A helical pinion sits on the end of a reducer shaft under a robot carriage, and something has to keep it there. The pinion's bore is 40 mm, with a keyway that reaches 23.3 mm from the axis; its tooth roots lie at 44 mm radius. The shaft ends 0.5 mm inside the pinion's face and has an M12 thread, 28 mm deep, for an M12 × 30 cap screw with an 18 mm head. At peak drive force the slanted teeth pull the pinion off the shaft with 2.7 kN, in one direction of travel. The floor of the bed is 26 mm below the pinion's face, and a rail pad begins 45 mm from the axis. Oil and some chips are about. 40 a year.

The washer has to bridge a 40 mm bore from a screw head only 18 mm wide, so it works in bending, and thickness matters more than diameter.

Outside I take 56 mm. Inside its chamfer that covers the keyway's corner, 24.1 mm from the axis, by 3.4 mm, and stays well inside the tooth roots and clear of the pad. The hole is 13.5 mm for the M12 screw.

At 5 mm thick, a cut across the diameter resists with (56 − 13.5) × 5² / 6 = 177 mm³. The 2.7 kN pull then gives 2,700 × 11 / π / 177 = 53 MPa. I would set the screw to about 10 kN, near 200 MPa, and secure it with thread locker. Full M12 preload would dish the washer onto the shaft's end. C45 has more in hand here than mild steel.

With the screw's head the stack is 17 mm, which leaves 9 mm over the floor. The 5 mm also leave 24.5 mm of screw in the thread. The washer is turned from bar, faced on its back and left bare, with 0.5 mm chamfers.

The part in CadQuery (millimetres):

```python
"""Pinion washer."""

import cadquery as cq

CLEAR = {3: 3.4, 4: 4.5, 5: 5.5, 6: 6.6, 8: 9, 10: 11, 12: 13.5, 16: 17.5, 24: 26}
LEAD_IN = 0.5
PINION_WASHER_D = 56

bore = CLEAR[12]
d = PINION_WASHER_D
length = 5
edge = LEAD_IN

result = (
    cq.Workplane("XY")
    .circle(d / 2)
    .extrude(length)
    .edges("%CIRCLE")
    .chamfer(edge)
    .faces(">Z")
    .workplane(origin=(0, 0, length))
    .hole(bore)
)
```
